We need the lower deck of a small combat robot, two a year. Datum: top face, centre of the robot; x rearward, y right, in mm.

- A fixed 10 mm weapon shaft passes through at (−68, 0). A hit puts 6 kN sideways on it here. The weapon's hub turns 2.8 below the datum face.
- A motor with a 31.6 pulley is lowered through at (−49.9, −34.8), and later shifts 0.6 either way.
- M3 screws: side rails at x −59, −28.5, 0 and 32, y ±57; rear wall at x 39.5, y 0 and ±30.5; bulkhead at (−36, −49), (−23.5, −49), (−57.5, 40); standoffs at (−63.5, ±50), (−33.5, 0).
- Outboard of y ±53, rail lugs 9.5 wide cross the deck at x ±16; outboard of y ±57.5, rail shields fill everything behind x 43. The rails' outer faces are at y ±61, and the rear wall's back is at x 46.
- A 5.6 lock pin circles the shaft at 47.4 radius. Parked 5° off straight ahead, it must strike the deck's edge within 100° either way.
- Gearmotors above, at x 0, y ±17 to ±53, need air.

The shaft load decides the material. On a 10 mm hole in 2 mm sheet, 6 kN gives 300 MPa, which leaves 6061 aluminium of that thickness hardly any reserve, so I use 42CrMo4. It is laser cut flat and zinc plated; only the shaft hole is reamed, because it locates the shaft.

The front narrows to a nose of 15 mm radius about the shaft, which leaves 10 mm of steel round the hole. The straight flanks are also the lock's stops: the pin meets them after about 81° one way and 91° the other.

The motor opening is 34 mm. With the motor shifted 0.6 mm, the pulley still has 0.6 mm of room.

Edge notches 9.9 mm wide clear the lugs by 0.2 mm a side, and the rear corners are cut back for the shields. Seventeen 3.4 mm holes take the screws. Six slots, 26 × 3 mm, lie under the gearmotors.

The part in CadQuery (millimetres):

```python
"""Floor plate. z = 0 is its underside; the brief's datum, the top face, lies at z = 2."""

from math import acos, atan2, cos, degrees, hypot, radians, sin
import cadquery as cq

M3_CLEAR = 3.4
GAP = 0.2
PLATE_T = 2
NOSE_R = 15
CORNER_X = -63.5
TOP_HALF = 63.5
TAIL_X = 46
VENT_W = 3
VENT_PITCH = 6
FLOOR_VENT_L = 26
FLOOR_VENT_Y = 30
RAIL_IN = 53
RAIL_T = 8
RAIL_OUT = RAIL_IN + RAIL_T
SHIELD_X = 43
LUG_X = 16
LUG_AF = 9.5
SIDE_Y, POST_Y, WALL_SCREW_X = RAIL_IN + RAIL_T / 2, 49, 39.5
RAIL_TOP_XS, RAIL_LID_XS = (-59, -28.5), (0, 32)
STANDOFF_SPOTS = [(-63.5, -50), (-63.5, 50), (-33.5, 0)]
POST_SPOTS = [(-36, -POST_Y), (-23.5, -POST_Y)]
WALL_SPOTS = [(WALL_SCREW_X, y) for y in (-30.5, 0, 30.5)]
FOOT_SPOT = (-57.5, 40)
FLOOR_SPOTS = [(x, s * SIDE_Y) for s in (-1, 1) for x in RAIL_TOP_XS + RAIL_LID_XS] + WALL_SPOTS + POST_SPOTS + [FOOT_SPOT] + STANDOFF_SPOTS
WEAPON_X = -68
HUB_BEARING = (10, 13.8, 22, 6)  # 6900, 1.27 kN static
SHAFT_D = HUB_BEARING[0]
MOTOR_SPAN = 39.2
MOTOR_ANGLE = -62.5
MOTOR_HOLE_D = 34


def polar(r, angle, centre=(0, 0)):
    return centre[0] + r * cos(radians(angle)), centre[1] + r * sin(radians(angle))


WEAPON_AT = (WEAPON_X, 0)
MOTOR_AT = polar(MOTOR_SPAN, MOTOR_ANGLE, WEAPON_AT)


def plate_outline(half, tail):
    """The plate's pointed outline: flanks tangent to a round nose about the weapon shaft."""
    reach = hypot(CORNER_X - WEAPON_X, TOP_HALF)
    angle = degrees(atan2(TOP_HALF, CORNER_X - WEAPON_X) + acos(NOSE_R / reach))
    x, y = polar(NOSE_R, angle, WEAPON_AT)
    corner = x + (CORNER_X - x) * (half - y) / (TOP_HALF - y)
    return (
        cq.Workplane("XY")
        .moveTo(x, -y)
        .lineTo(corner, -half)
        .lineTo(tail, -half)
        .lineTo(tail, half)
        .lineTo(corner, half)
        .lineTo(x, y)
        .threePointArc((WEAPON_X - NOSE_R, 0), (x, -y))
        .close()
        .extrude(PLATE_T)
        .edges("|Z")
        .filter(lambda e: abs(e.Center().x - corner) < 0.01)
        .fillet(2)
    )


def notches(xs, gap=GAP, radius=0.5):
    """Room for the rails' lugs and shields in both edges of a plate."""
    return (
        cq.Workplane("XY")
        .pushPoints([(x, s * (RAIL_IN - gap + 10)) for x in xs for s in (-1, 1)])
        .rect(LUG_AF + 2 * gap, 20)
        .extrude(PLATE_T)
        .edges("|Z")
        .fillet(radius)
    )


plate = (
    plate_outline(RAIL_OUT, TAIL_X)
    .cut(notches([-LUG_X, LUG_X, SHIELD_X + LUG_AF / 2]))
    .faces(">Z")
    .workplane(origin=(0, 0, 0))
    .pushPoints([WEAPON_AT])
    .hole(SHAFT_D)
    .pushPoints([MOTOR_AT])
    .hole(MOTOR_HOLE_D)
    .pushPoints(FLOOR_SPOTS)
    .hole(M3_CLEAR)
)

# vents under the gearmotors
vents = (
    cq.Workplane("XY")
    .rarray(VENT_PITCH, 2 * FLOOR_VENT_Y, 3, 2)
    .slot2D(FLOOR_VENT_L, VENT_W, 90)
    .extrude(PLATE_T)
)

result = plate.cut(vents)
```
